- One sheet of the iron core that carries a servo motor's magnets. The core is 75 mm long.
- Shaft: 34 mm seat with one straight keyway, 6 wide and 3 deep.
- Magnets: eight poles in two rows along the core, each magnet flat underneath, 25.5 wide and 5 high. The rows must stand 7.5° apart to cancel cogging.
- Stator bore 79 mm. A 0.3 mm band goes over the magnets, and at least 0.6 mm must stay free outside it.
- Peak torque 23.3 N m, 3,000 r/min at most.
- 6,000 motors a year; at 0.5 mm a sheet, 900,000 pieces.

At 900,000 a year a progressive die is the obvious tool, and the aim is to need only one. The key therefore stands 3.75° off the middle of a pole. Half the sheets are stacked one way up and half turned over, which sets the two magnet rows 7.5° apart on a straight keyway.

The outline is an octagon 67 mm across its flats. With a 5 mm magnet and the band, that leaves 0.7 mm to the stator. A rounded rib of 1 mm radius at each corner leaves 25.75 mm between ribs, so the magnets locate themselves.

The bore is 34.04 mm, to slide on. The key, 5.96 mm wide, is punched as part of the sheet, so no loose key is needed. At peak torque it bears on the keyway with about 1,500 N over 145 mm², or 10 MPa.

The part in OpenSCAD (millimetres):

```openscad
// Rotor lamination. Its key stands half the skew off a pole, so that the second pack is the first one turned over.

$fn = 96;

PLAY = 0.04;  // added to the bore's diameter and taken off the key's width
SHEET_T = 0.5;
POLES = 8;
SKEW = 7.5;
CORE_FLATS = 67;
CORE_SEAT_D = 34;
CORE_RIB = 1;
KEY_W = 6;
CORE_KEY_DEPTH = 3;

corner = CORE_FLATS / 2 / cos(180 / POLES);

module rounded_rectangle(size, r) {
    translate([r, r])
        offset(r = r)
            square([size.x - 2 * r, size.y - 2 * r]);
}

module core() {
    rotate((360 / POLES + SKEW) / 2) {
        circle(r = corner, $fn = POLES);
        for (i = [0 : POLES - 1])
            rotate(i * 360 / POLES)
                translate([corner, 0])
                    circle(r = CORE_RIB);  // the magnets lie between these ribs
    }
}

module bore() {
    difference() {
        circle(d = CORE_SEAT_D + PLAY);
        translate([-(KEY_W - PLAY) / 2, CORE_SEAT_D / 2 - CORE_KEY_DEPTH + 0.3])
            rounded_rectangle([KEY_W - PLAY, KEY_W], 0.5);
    }
}

linear_extrude(height = SHEET_T)
    difference() {
        core();
        bore();
    }
```
